An outer rotor needs a ring that holds its magnets and closes their magnetic circuit. Sizes in mm, z rearward.

Inside it, 28 arc magnets are bonded, from z 6.45 to 18.45. Their outer faces lie at 64.54 across, and they want 0.03 of glue a side. Each shows a face 5.5 wide to the air gap, with about 0.8 T. At the rear an aluminium disc with a rim of 64.68 is pressed in, from z 18.45; its flange, 67 across, begins at z 21.3 and is our stop. The whole rotor turns in a fixed bore of 68.4 at up to 3,200 rpm, and winding leads pass below z 4.

The air is dry. We make 20,000 a year.

Half of each magnet's flux runs round through the ring's wall to the next pole, so the wall wants to be thick, but the fixed bore allows little. With a 64.6 mm bore for magnets and glue, and 0.7 mm of running clearance, the outside is 67 mm and the wall 1.2 mm. Flux there is about 2.75 × 0.8 / 1.2 = 1.8 T, close to saturation. That is the price of the narrow room.

Mild steel carries this flux well and is cheap. The ring is turned from tube, bore and outside in one chucking, so that it adds no runout to the air gap. Zinc plating keeps rust off.

It runs from z 6.2, just past the magnets' front ends, to the disc's flange at z 21.3. A longer chamfer in the rear bore leads the disc's rim into its press fit.

The part in CadQuery (millimetres):

```python
"""Rotor yoke."""

import cadquery as cq

EDGE = 0.3
STATOR_OD = 61
AIR_GAP = 0.3
MAGNET_T = 1.5
YOKE_ID = STATOR_OD + 2 * (AIR_GAP + MAGNET_T)
YOKE_OD, YOKE_Z, YOKE_END = 67, 6.2, 21.3


inner, outer = YOKE_ID / 2, YOKE_OD / 2
yoke = (
    cq.Workplane("XZ")
    .polyline([
        (inner + EDGE, YOKE_Z), (outer - EDGE, YOKE_Z), (outer, YOKE_Z + EDGE), (outer, YOKE_END), (inner + EDGE, YOKE_END),
        (inner, YOKE_END - 2 * EDGE), (inner, YOKE_Z + EDGE),
    ])
    .close()
    .revolve(360, (0, 0, 0), (0, 1, 0))
)

result = yoke
```
